- This is the centre piece of a small universal joint in a bone fixator's strut. It joins two forks whose pins cross at one point, the datum.
- Both forks: gap 6.05 mm wide, floor at least 5 mm from the datum.
- First pin: 3.49 mm diameter, with a 2.1 mm cross hole at its middle. It turns in one fork's ears and must not turn or slide in this part.
- Second pin: a hardened dowel, 2 mm m6 × 10 mm, square to the first and passing through its cross hole. It turns in the other fork's ears and must stay centred.
- Load: 355 N from one pin to the other, push or pull.
- Sideways play in either fork adds to the frame's slack, so keep it small.
- Skin contact, sweat and wipes. 4,800 a year.

Two pins must cross inside a 6.05 mm gap, so the part is a 5.95 mm cube with 0.1 mm of play in either fork. A larger cube would risk binding once the tolerances of cube and gap add up.

The large bore is 3.5 mm, a close slip fit on the 3.49 mm pin. The cross bore is 1.98 mm and grips the 2 mm dowel. Pressed through block and pin, the dowel holds itself and locks the large pin, so the joint needs no clips or screws. The walls beside the large bore are 1.2 mm thick, and the dowel is held in both of them.

One mouth of each bore has a 0.3 mm lead-in for assembly. The four edges along the large bore are chamfered 0.8 mm.

Stainless 303 machines cleanly at this size, and the load is low: 355 N on about 4.3 mm² of wall under the dowel is 83 MPa. The cube is milled and reamed on the end of a bar, faced off, then cross-reamed.

The part in CadQuery (millimetres):

```python
"""Block. The large pin lies along z, the small pin along y."""

import cadquery as cq

EDGE = 0.3
BLOCK, BLOCK_CORNER, BLOCK_HOLE = 5.95, 0.8, 3.5  # the block has 0.1 of play between the ears of either fork
DOWEL_TIGHT = 1.98


def lead_in(diameter, edge=EDGE):
    """The sizes of a hole whose mouth is chamfered."""
    return {"diameter": diameter, "cskDiameter": diameter + 2 * edge, "cskAngle": 90}


block = (
    cq.Workplane("XY")
    .box(BLOCK, BLOCK, BLOCK)
    .edges("|Z")
    .chamfer(BLOCK_CORNER)
    .faces(">Z")
    .workplane(origin=(0, 0, 0))
    .cskHole(**lead_in(BLOCK_HOLE))
    .faces("<Y")
    .workplane(origin=(0, 0, 0))
    .cskHole(**lead_in(DOWEL_TIGHT))
)

result = block
```
